This rocker makes one gripper jaw move opposite to the piston, by the same 3 mm, centred on upright. From its 3.51 mm pivot pin: above, the piston offers two 4 mm wide seats either side of a 3.6 mm web, its underside is 3.25 mm up, and the 13 mm bore round it has its axis 3.75 mm up; below, the jaw's pocket is 4 mm wide with 8.8 mm of straight flank, its mouth 5.05 mm and its floor 9.05 mm down, and a 3.96 mm rod crosses the pocket with its axis 9.75 mm down. The window between them is 8.9 mm wide. One end may carry 106 N; 500 a year, greased, with little play.

Equal travel asks for equal arms, and round heads between parallel flanks keep the ratio exact at every angle. I choose 6.2 mm arms, which tilt 14 degrees each way. At the lever's edges the bore's roof is 8.6 mm above the pivot and the heads reach 8.2 mm, so there is little room for more.

The lever is 8.6 mm wide. Both ends are forked with a 5 mm gap: the upper fork straddles the web, and the lower one the rod, which it would otherwise hit.

The hub has a 2.9 mm radius, 0.35 mm under the piston. The waists are hollowed to 1.94 mm so that the tilted lever clears the seats' edges. At 106 N they see about 120 MPa.

Outline, forks and bore are milled from 16MnCr5. After case-hardening, the heads are ground to 3.98 mm and the bore to 3.54 mm, which leaves 0.02 and 0.03 mm of play.

CAD program (build123d, mm):

```python
"""Lever, drawn lying down: the pivot's axis is z, and the brief's up is +y."""

import math
from build123d import *

DRILL_POINT = 140
LEAD_IN = 0.3
GROUND_PLAY, PIVOT_PLAY = 0.02, 0.03  # between the lever's heads and their flanks, and in its bore
LEVER_ARM, LEVER_W, FORK_GAP, FORK_ROOT, HUB_R, WAIST_R = 6.2, 8.6, 5, 2.8, 2.9, 1.6
LEVER_SEAT = 4  # H6 between the flanks, in piston and jaw alike; the heads are h6
LEVER_HEAD = LEVER_SEAT - GROUND_PLAY
PIVOT_SEAT = 3.5
PIVOT_D = PIVOT_SEAT + 0.01
PIVOT_BORE = PIVOT_D + PIVOT_PLAY


def under(x, y, z=0):
    """A place whose own z points down."""
    return Location((x, y, z), (180, 0, 0))


def half_section(*points):
    """A sketch of (radius, z) points, to revolve about z."""
    with BuildSketch(Plane.XZ) as section:
        with BuildLine():
            Polyline(*points, close=True)
        make_face()
    return section.sketch


def point_of(d):
    """Length of a drill's point."""
    return d / 2 / math.tan(math.radians(DRILL_POINT / 2))


def hole(d, depth, mouth=0.0, drill=None):
    """A hole from z = 0 downward with a chamfered mouth; drill: diameter and depth of the drilling that runs on below it."""
    wall = [(0, 0), (d / 2 + mouth, 0), *([(d / 2, -mouth)] if mouth else []), (d / 2, -depth)]
    floor = [(drill[0] / 2, -depth), (drill[0] / 2, -drill[1]), (0, -drill[1] - point_of(drill[0]))] if drill else [(0, -depth)]
    with BuildPart() as room:
        revolve(half_section(*dict.fromkeys(wall + floor)), Axis.Z)
    return room.part


def cut(room, *places):
    """Takes the room out of the piece being built, at each place."""
    with Locations(*places):
        add(room, mode=Mode.SUBTRACT)


def lever_outline(head=LEVER_HEAD):
    """Pivot at the origin and a round head at each end; each waist is hollowed by two circles that touch hub and head."""
    to_hub, to_head = HUB_R + WAIST_R, head / 2 + WAIST_R
    along = (to_hub**2 - to_head**2 + LEVER_ARM**2) / (2 * LEVER_ARM)
    out = math.sqrt(to_hub**2 - along**2)
    with BuildSketch() as outline:
        Circle(HUB_R)
        with PolarLocations(0, 2):
            Polygon((0, 0), (out, along), (0, LEVER_ARM), (-out, along), align=None)
        with GridLocations(0, 2 * LEVER_ARM, 1, 2):
            Circle(head / 2)
        with GridLocations(2 * out, 2 * along, 2, 2):
            Circle(WAIST_R, mode=Mode.SUBTRACT)
    return outline.sketch


with BuildPart() as lever:
    extrude(lever_outline(), amount=LEVER_W / 2, both=True, dir=(0, 0, 1))
    # Both ends are forked, to straddle the piston's web and the push rod
    with BuildSketch():
        Circle(2 * LEVER_ARM)
        Circle(FORK_ROOT, mode=Mode.SUBTRACT)
    extrude(amount=FORK_GAP / 2, both=True, mode=Mode.SUBTRACT)
    cut(hole(PIVOT_BORE, LEVER_W / 2, LEAD_IN), (0, 0, LEVER_W / 2), under(0, 0, -LEVER_W / 2))

result = lever.part
```
